- Job: the body of a sealed float that holds up an underwater vehicle. Two per vehicle, 80 a year.
- Depth 200 m, so 20 bar outside and air inside; fresh and sea water, with knocks against walls. It should be easy to see from the surface.
- Lift of the closed tube, without its caps: at least 1.5 kg in fresh water.
- It lies in two cradles of 85 mm diameter. An M5 screw comes up through each, 413 mm apart.
- Each screw must also enter the cap that closes that end, 8.5 mm in from the tube's end.
- The caps are turned to suit the bore. Each has a 20 mm spigot with an O-ring of 2.5 mm cord, inboard of the screw.
- Overall length with caps: up to 520 mm.

Buckling decides the wall. For 6061 tube 85 mm outside with 2.5 mm of wall, 2E/(1−ν²) · (t/D)³ gives 43 bar even without help from the caps, twice the working pressure. With 2 mm it would be 22 bar. The screw positions make the length 413 + 2 · 8.5 = 430 mm. That displaces 2.4 litres and weighs about 0.75 kg, so it lifts some 1.7 kg.

Drawn tube is not round enough to seal on, so each end is bored 1 mm over the stock bore, to 81 mm, as a seat 21 mm deep. The O-ring has to pass the screw hole on its way in. I therefore open the first 11.6 mm to 82.2 mm and taper it down over 2 mm, so that the ring passes the hole's edge unsqueezed. Yellow powder coat makes the float visible; the seats are masked.

The part in build123d (millimetres):

```python
"""Float tube."""

from collections import namedtuple
from functools import cache
from build123d import *

BASE = (Align.CENTER, Align.CENTER, Align.MIN)
NX = (-1, 0, 0)
UP = (0, 0, 1)
CLEAR = {1.6: 1.8, 2: 2.4, 2.5: 2.9, 3: 3.4, 4: 4.5, 5: 5.5, 6: 6.6, 8: 9}
Turned = namedtuple("Turned", "outer inner grooves", defaults=((), ()))
Drilled = namedtuple("Drilled", "at along d depth tap tap_depth sink reamed", defaults=(0, 0, 0, False))


def at(origin, z=UP, x=None):
    return Plane(origin, x_dir=x, z_dir=z).location


def tube_sizes(d, bore, length, seat, mouth=None):
    """A tube whose ends are bored 1 mm over its stock bore, with a lead-in for the O-ring.
    Screw holes lie in a wider mouth (diameter, depth), so that the ring passes them unsqueezed."""
    lead_in = [(mouth[0], 0), mouth, (bore, mouth[1] + 2)] if mouth else [(bore + 1, 0), (bore, 1.5)]
    end = lead_in + [(bore, seat), (bore - 1, seat + 1)]
    return Turned([(d, 0), (d, length)], end + [(b, length - z) for b, z in reversed(end)])


FLOAT_D = 85
FLOAT_WALL = 2.5
FLOAT_L = 430
SADDLE_Y = 206.5
FLOAT_BORE, FLOAT_MOUTH, FLOAT_SPIGOT = FLOAT_D - 2 * FLOAT_WALL + 1, (82.2, 11.6), 20
FLOAT_TUBE = tube_sizes(FLOAT_D, FLOAT_BORE, FLOAT_L, FLOAT_SPIGOT + 1, FLOAT_MOUTH)
FLOAT_SCREW_IN = FLOAT_L / 2 - SADDLE_Y
FLOAT_TUBE_HOLES = [Drilled((FLOAT_D / 2, 0, z), NX, CLEAR[5], 5) for z in (FLOAT_SCREW_IN, FLOAT_L - FLOAT_SCREW_IN)]


def half_section(sizes):
    """The half section of a turned piece, on the XZ plane."""
    first, last = sizes.outer[0][1], sizes.outer[-1][1]
    back = list(reversed(sizes.inner))
    back = ([] if back and back[0][1] == last else [(0, last)]) + back + ([] if back and back[-1][1] == first else [(0, first)])
    rim = [*sizes.outer, *back, sizes.outer[0][:2]]
    with BuildSketch(Plane.XZ) as section:
        with BuildLine():
            for a, b in zip(rim, rim[1:]):
                if len(b) == 3:
                    RadiusArc((a[0] / 2, a[1]), (b[0] / 2, b[1]), b[2])
                elif a[:2] != b[:2]:
                    Line((a[0] / 2, a[1]), (b[0] / 2, b[1]))
        make_face()
        for root, z, width in sizes.grooves:
            with Locations((root / 2, z)):
                Rectangle(10, width, align=Align.MIN, mode=Mode.SUBTRACT)
    return section.sketch


def drill(holes):
    """Drills, taps and countersinks the part that is being built."""
    for size in dict.fromkeys(h[2:] for h in holes):
        d, depth, tap, tap_depth, sink, _ = size
        with Locations(*[at(h.at, h.along) * Pos(0, 0, -0.2) for h in holes if h[2:] == size]):
            Cylinder(d / 2, depth + 0.2, align=BASE, mode=Mode.SUBTRACT)
            if tap:
                Cylinder(tap / 2, tap_depth + 0.2, align=BASE, mode=Mode.SUBTRACT)
            if sink:
                Cone(sink / 2 + 0.2, 0, sink / 2 + 0.2, align=BASE, mode=Mode.SUBTRACT)


@cache
def make_float_tube():
    with BuildPart() as tube:
        revolve(half_section(FLOAT_TUBE), Axis.Z)
        drill(FLOAT_TUBE_HOLES)
    return tube.part


result = make_float_tube()
```
